A foam toy quadcopter needs a hard inner structure. Coordinates in mm: x left and y aft of the rotors' middle, z from the floor.

- Upright motors, 7 × 16.5, at (0, −46), (±40, 2) and (0, 46), with top faces at z 31, 29.8 and 28. Each has two 0.7 mm leads.
- Rotor openings 45 across, kept as free as possible.
- Circuit board: underside z 33, screws (±11.3, ±13).
- Deck straps: land at z 36.4, screws (±8, ±17.8).
- Battery from below: 19 × 38.5, top z 28.5. A bulge reaches x 14.15 ahead of y −3.3. Barbs at y 0.1 to 3.1 reach x ±13.25 and need ledges at z 22.4.
- Battery plug at (11.4, −7.5), switch at (−11.8, −6.1).
- A 3 mm lamp faces each rotor at z 29.2.
- Fall: 4 N per motor, 14 N on the battery.
- 200,000 yearly, straight-opening tool.

One ABS moulding sets all four motor axes and the battery's ledges together, with nothing to align by hand.

The middle is a bay of 30.8 × 41 mm, open below, with 1.1 mm walls. Posts on its roof carry board and straps. Ribs inside guide the battery with 0.15 mm each side.

Each motor goes up into a pod with a 6.92 mm bore. A shoulder stops it, and hooks reach 0.32 mm under the can. Four windows leave springy legs, so the hooks can give way. The hooks need no slides, because the cavity reaches them through openings in the shoulder.

The arms are channels, open below, so they hide the leads and still draw straight. They are 4.6 mm wide and deepen from 3.7 to 5.2 mm toward the root. A 4 N fall load gives about 7 MPa where they begin to widen. Each arm ends in a tower that cradles the lamp and takes the leads up to the board. The towers' cheeks run on as ribs across the roof and tie opposite arms together.

CAD program (CadQuery, mm):

```python
"""Frame."""

import math
import cadquery as cq

KEEL_ROTOR, WING_ROTOR, WING_ROTOR_Y = 46, 40, 2
ROTORS = {"front": (0, -KEEL_ROTOR, 90), "left": (WING_ROTOR, WING_ROTOR_Y, 180),
          "rear": (0, KEEL_ROTOR, 270), "right": (-WING_ROTOR, WING_ROTOR_Y, 0)}
DUCT_D = 45
MOTOR_D = 7
MOTOR_L = 16.5
MOTOR_Z = {"front": 14.5, "left": 13.3, "rear": 11.5, "right": 13.3}  # each propeller turns in its duct
WALL = 1.1
DRAFT = 0.6
PLAY = 0.2
FRAME_Z, DECK_Z = 21, 29.7  # rim of the battery bay and top of its roof
ROOF_Z, ROOF_R = DECK_Z - WALL, 0.8
BAY_W, BAY_L, BAY_R, MOUTH = 30.8, 41, 2.1, 0.6  # and the chamfer in its mouth
ARM_W, ARM_H = 4.6, 3.7
ARM_ROOT_H, ARM_BLEND = 5.2, 1  # the arm deepens to its root
ARM_FLARE, CHANNEL_FLARE = (16.5, 22), (18.5, 23)  # it flares into the tower between these radii, outside and inside
CLIPS, CLIP_GAP = (9, 16.5), 1.25  # pairs of ribs in each channel that pinch both leads
POD_D, POD_WINDOW, POD_EYE, POD_FOOT = 9.6, 3, 4.6, 2
POD_BORE, HOOK, HOOK_W = 6.92, 0.32, 1.8
LAMP_Z, LAMP_TOWER_W, LAMP_TOWER_TOP = 29.2, 7, 31
LAMP_D = 3
LAMP_FLANGE = 3.8
ARM_L, TOWER_FACE = KEEL_ROTOR - BAY_L / 2, DUCT_D / 2 + 0.1  # from the rotor's axis to the lamp tower's back wall, and to its face
CHIMNEY_W, CHIMNEY_L = LAMP_TOWER_W - 2 * WALL, 2  # the motor's plug and leads go up inside the tower
SPINE_TOP = 32.8  # the towers' cheeks run on as ribs across the roof and tie opposite arms together
PILOT_D, PILOT_DEPTH, BOSS_D = 1.15, 5, 3.2
STRAP_X = 8
STRAP_Y = 17.8
POST_TOP = 36.4
STRAP_SCREWS = [(sx * STRAP_X, sy * STRAP_Y) for sy in (-1, 1) for sx in (-1, 1)]
ROOF_WINDOWS = [(6.4, -8.6, 3.6, 11.2), (8.6, 8.4, 8, 3.6), (6.4, 13.1, 3.6, 3.2)]  # x, y, width and length of the vents in the left half
GUIDE_GAP, GUIDE_LEAD = 0.15, 1.5  # ribs lead the battery from the bay's mouth onto its plug
SIDE_GUIDES = [(1, 15), (-1, 15), (-1, -15)]  # side and y; the rear ones bar a battery that is turned round
LEDGE_X, LEDGE_H = 12.55, 1.4  # the battery's latches catch on these
CASE_W = 19
CASE_LEAD = 1.2
BOARD_Z = SPINE_TOP + PLAY
BOARD_SCREWS = [(sx * 11.3, sy * 13) for sy in (-1, 1) for sx in (-1, 1)]
BATTERY_PINS = (11.4, -7.5)
PLUG_W = 3.4
PLUG_L = 6.4
LAMP_PADS = {"front": 33.6, "left": 28.4, "rear": 33.6, "right": 28.4}  # along the arm from its rotor
SWITCH_AT = (-11.8, -6.1)
SWITCH_SIZE = (4.4, 8.6, 4.7)


def tan(degrees):
    return math.tan(math.radians(degrees))


def line_through(points, t):
    """Height at t of the broken line through points; its end pieces run on."""
    for (t0, v0), (t1, v1) in zip(points, points[1:]):
        if t <= t1:
            break
    return v0 + (v1 - v0) * (t - t0) / (t1 - t0)


def at_rotor(name, part):
    """The part in the rotor's frame: x points along its arm to the middle of the body."""
    x, y, heading = ROTORS[name]
    return part.rotate((0, 0, 0), (0, 0, 1), heading).translate((x, y, 0))


def both_sides(half):
    return half + [(-x, y) for x, y in reversed(half) if x]


def drafted(w, l, z0, z1, draft, r=0, at=(0, 0)):
    """A block of w by l at z0 that narrows toward z1."""
    if draft < 0:  # drawn from its wide end, so that the corners stay sharp
        spread = 2 * abs(z1 - z0) * tan(-draft)
        w, l, z0, z1, draft = w + spread, l + spread, z1, z0, -draft
    outline = cq.Sketch().rect(w, l)
    if r:
        outline = outline.vertices().fillet(r)
    return cq.Workplane().placeSketch(outline).extrude(z1 - z0, taper=draft).translate((at[0], at[1], z0))


def brick(x0, x1, y0, y1, z0, z1):
    return cq.Workplane().box(x1 - x0, y1 - y0, z1 - z0, centered=False).translate((x0, y0, z0))


def across(points, half, corner=None, r=0):
    """The bar of a side view of (x, z), half to each side; the given corner is rounded."""
    bar = cq.Workplane("XZ", origin=(0, half, 0)).polyline(points).close().extrude(2 * half)
    if corner is not None:
        x, z = points[corner]
        bar = bar.edges(cq.selectors.NearestToPointSelector((x, 0, z))).fillet(r)
    return bar


def turned(points, at=(0, 0)):
    """The solid of a profile of (radius, z) about an upright axis."""
    solid = cq.Workplane("XZ").polyline(points).close().revolve(360, (0, 0, 0), (0, 1, 0))
    return solid.translate((at[0], at[1], 0))


def hook_cross(motor_z):
    """Two bars across a pod, as wide as its hooks at the motor's foot, and wider above."""
    low, high = motor_z - POD_FOOT - 1, motor_z + MOTOR_L + 2
    half = HOOK_W / 2 + (high - motor_z) * tan(DRAFT)
    bar = (
        cq.Workplane("YZ", origin=(-POD_D / 2, 0, 0))
        .polyline([(-HOOK_W / 2, low), (HOOK_W / 2, low), (half, high), (-half, high)])
        .close()
        .extrude(POD_D)
    )
    return bar.rotate((0, 0, 0), (0, 0, 1), 45).union(bar.rotate((0, 0, 0), (0, 0, 1), 135))


def arm_top(x):
    return line_through([(POD_D / 2, FRAME_Z + ARM_H), (TOWER_FACE, FRAME_Z + ARM_ROOT_H)], x)


def arm_plan(inset, flare, end):
    """Arm, flare and tower seen from above, as a block with draft."""
    half = [(1, ARM_W / 2 - inset), (flare[0], ARM_W / 2 - inset), (flare[1], LAMP_TOWER_W / 2 - inset), (end, LAMP_TOWER_W / 2 - inset)]
    outline = [(x, -y) for x, y in half] + half[::-1]
    return cq.Workplane().polyline(outline).close().extrude(SPINE_TOP - FRAME_Z, taper=DRAFT).translate((0, 0, FRAME_Z))


def wire_way():
    """The channel under an arm, which turns up the chimney in its tower."""
    x0, lean = ARM_L - CHIMNEY_L, (DECK_Z - FRAME_Z) * tan(DRAFT)
    side = [(2, FRAME_Z), (ARM_L, FRAME_Z), (ARM_L - lean, DECK_Z), (x0 + lean, DECK_Z), (x0 + lean / 2, arm_top(x0) - WALL), (2, arm_top(2) - WALL)]
    return arm_plan(WALL, CHANNEL_FLARE, ARM_L + 1).intersect(across(side, LAMP_TOWER_W, 4, ARM_BLEND))


def clips():
    """Ribs in the channel, with a funnel that leads both wires into the slit between them."""
    gap, lead = CLIP_GAP / 2, 0.45
    slit = both_sides([(gap + lead, FRAME_Z), (gap, FRAME_Z + lead), (gap - 0.03, FRAME_Z + ARM_ROOT_H)])
    ribs = cq.Workplane()
    for x in CLIPS:
        ribs = ribs.add(drafted(1, ARM_W - WALL, arm_top(x) - WALL / 2, FRAME_Z, DRAFT, at=(x, 0)))
    ribs = ribs.combine()
    return ribs.cut(across(slit, ARM_L).rotate((0, 0, 0), (0, 0, 1), 90))


def arm(motor_z, reach):
    """A motor pod on the z axis, and along +x its channel arm, its lamp tower, and the two ribs that run on to the middle at reach."""
    r, bore, top = POD_D / 2, POD_BORE / 2, motor_z + MOTOR_L
    foot, slope, hook = motor_z - POD_FOOT, tan(DRAFT), MOTOR_D / 2 - HOOK
    back, lean = ARM_L + WALL / 2, (DECK_Z - FRAME_Z) * slope
    side = [(2, FRAME_Z), (back, FRAME_Z), (back, DECK_Z), (reach, DECK_Z), (reach, SPINE_TOP), (ARM_L, SPINE_TOP), (ARM_L - 1.5, LAMP_TOWER_TOP),
            (TOWER_FACE + lean, LAMP_TOWER_TOP), (TOWER_FACE, arm_top(TOWER_FACE)), (2, arm_top(2))]
    beam = arm_plan(0, ARM_FLARE, reach + 1).intersect(across(side, LAMP_TOWER_W, 8, ARM_BLEND))
    gutter = drafted(reach, CHIMNEY_W - 2 * lean, DECK_Z, SPINE_TOP, -DRAFT, at=(ARM_L - CHIMNEY_L + lean + reach / 2, 0))
    wide, cross = bore + (MOTOR_L + POD_FOOT) * slope, hook_cross(motor_z)
    seat = turned([(0, foot), (wide, foot), (bore, top), (POD_EYE / 2, top), (POD_EYE / 2, top + WALL), (0, top + WALL)]).cut(cross)
    strips = turned([(0, foot), (wide, foot), (hook, motor_z - HOOK - 0.3), (hook, motor_z - HOOK), (bore, motor_z - MOTOR_D / 2 + bore),
                     (wide, top + WALL), (0, top + WALL)]).intersect(cross)
    part = turned([(0, foot), (r - 0.5, foot), (r - (FRAME_Z - foot - 0.4) * tan(1), foot + 0.4), (r, FRAME_Z),
                   (r - (top - FRAME_Z) * tan(1), top), (r - 0.5, top + WALL), (0, top + WALL)])
    part = part.union(beam).cut(wire_way()).cut(gutter).union(clips())
    # Seat for a 7 mm can, with the eye that the hub turns in: it grips under the shoulder, and on four strips that end in hooks
    # The hooks' backs slope at 45 degrees: with the pod held in the fingers, about 20 N on the shaft pushes a worn motor out
    part = part.cut(seat).cut(strips)
    # Four windows leave four springy legs
    window = drafted(POD_D + 1, POD_WINDOW, foot, FRAME_Z, DRAFT)
    return part.cut(window).cut(window.rotate((0, 0, 0), (0, 0, 1), 90))


def lamp_cradle():
    """The notches of a lamp tower that lens and flange lie in."""
    lens, flange = (
        cq.Workplane("YZ", origin=(x, 0, 0)).center(0, LAMP_Z + 2).slot2D(4 + d + PLAY, d + PLAY, 90).extrude(2.8)
        for x, d in ((DUCT_D / 2 - 1, LAMP_D), (ARM_L - 1, LAMP_FLANGE))
    )
    return lens.union(flange)


def lamp_slot(name):
    """The slot in the roof for a lamp's legs."""
    return at_rotor(name, brick(ARM_L, LAMP_PADS[name] + 1, -(LAMP_FLANGE + PLAY) / 2, (LAMP_FLANGE + PLAY) / 2, ROOF_Z - ROOF_R, DECK_Z))


def post(at, top, deep):
    """A post on the bay's roof, with a pilot hole and lead-ins."""
    r, pilot = BOSS_D / 2, PILOT_D / 2
    outside = turned([(0, DECK_Z), (r + (top - DECK_Z) * tan(1), DECK_Z), (r, top - 0.3), (r - 0.3, top), (0, top)], at)
    return outside, turned([(0, top - deep), (pilot - deep * tan(DRAFT), top - deep), (pilot, top - 0.2), (pilot + 0.2, top), (0, top)], at)


def guides():
    """Ribs from the bay's sides to the battery's case, down to the mouth. A thick pair at each wing's arm carries its root up to the roof, and holds the latch's ledge."""
    w, inner, lean = CASE_W + 2 * GUIDE_GAP, BAY_W / 2 - WALL / 2, (ROOF_Z - FRAME_Z) * tan(DRAFT)
    way = both_sides([(w / 2 + GUIDE_LEAD, FRAME_Z), (w / 2, FRAME_Z + GUIDE_LEAD), (w / 2 - lean, ROOF_Z - CASE_LEAD), (w / 2 - lean - CASE_LEAD, ROOF_Z)])
    ribs = cq.Workplane()
    for side, y in SIDE_GUIDES:
        ribs = ribs.add(drafted(6, 1.05, ROOF_Z, FRAME_Z, DRAFT, at=(side * (inner - 3), y)))
    for side in (1, -1):
        ribs = ribs.add(drafted(6, LAMP_TOWER_W + 2 * lean, ROOF_Z, FRAME_Z, DRAFT, at=(side * (inner - 3), WING_ROTOR_Y)))
    return ribs.combine().cut(across(way, BAY_L))


def latch_well(side):
    """The room between a pair of ribs that a barb rises into; it is open through the roof, where the lamp's legs lie."""
    x0, x1 = CASE_W / 2, WING_ROTOR - ARM_L - WALL
    return drafted(x1 - x0, CHIMNEY_W - 0.4, FRAME_Z, DECK_Z, -DRAFT, at=(side * (x0 + x1) / 2, WING_ROTOR_Y))


def ledge(side):
    x1, top = WING_ROTOR - ARM_L - WALL / 2, FRAME_Z + LEDGE_H
    section = [(LEDGE_X + MOUTH, FRAME_Z), (x1, FRAME_Z), (x1, top), (LEDGE_X, top), (LEDGE_X, FRAME_Z + MOUTH)]
    return across([(side * x, z) for x, z in section], CHIMNEY_W / 2).translate((0, WING_ROTOR_Y, 0))


def bay():
    """The middle of the frame: a battery bay that is open below, with the board's and the straps' posts on its roof."""
    inner_w, inner_l = BAY_W - 2 * WALL, BAY_L - 2 * WALL
    posts = [post(at, POST_TOP, PILOT_DEPTH) for at in STRAP_SCREWS] + [post(at, BOARD_Z, BOARD_Z - ROOF_Z) for at in BOARD_SCREWS]
    room = drafted(inner_w, inner_l, FRAME_Z, ROOF_Z, DRAFT, BAY_R - WALL).faces(">Z").edges().fillet(ROOF_R)
    mouth = drafted(inner_w + 2 * MOUTH, inner_l + 2 * MOUTH, FRAME_Z, FRAME_Z + 2 * MOUTH, 40, BAY_R - WALL + MOUTH)
    part = drafted(BAY_W, BAY_L, FRAME_Z, DECK_Z, DRAFT, BAY_R).cut(room).cut(mouth).union(guides())
    # Windows for the battery's plug and the switch, and vents under the board
    windows = [(BATTERY_PINS, PLUG_W + 3 * PLAY, PLUG_L + 3 * PLAY, 0.5),
               (SWITCH_AT, SWITCH_SIZE[0] + 2 * PLAY, SWITCH_SIZE[1] + 2 * PLAY, 0.4)]
    windows += [((side * x, y), w, l, 1.2) for x, y, w, l in ROOF_WINDOWS for side in (1, -1)]
    for at, w, l, r in windows:
        part = part.cut(drafted(w, l, ROOF_Z - ROOF_R, DECK_Z, 0, r, at))
    # Posts
    for outside, _ in posts:
        part = part.union(outside)
    for _, hole in posts:
        part = part.cut(hole)
    return part


cradle = lamp_cradle()
chimney = wire_way().intersect(brick(TOWER_FACE, ARM_L, -ARM_W, ARM_W, FRAME_Z, DECK_Z))
frame = bay()
for name in ("left", "right"):
    frame = frame.cut(at_rotor(name, chimney))
for name, (x, y, _) in ROTORS.items():
    frame = frame.union(at_rotor(name, arm(MOTOR_Z[name], max(abs(x), abs(y)))))
# Cradles for the lamps, and the wells and ledges for the battery's latches
for name in ROTORS:
    frame = frame.cut(at_rotor(name, cradle))
for name in ("front", "rear"):
    frame = frame.cut(lamp_slot(name))
for side in (1, -1):
    frame = frame.cut(latch_well(side))
for side in (1, -1):
    frame = frame.union(ledge(side))

result = frame
```
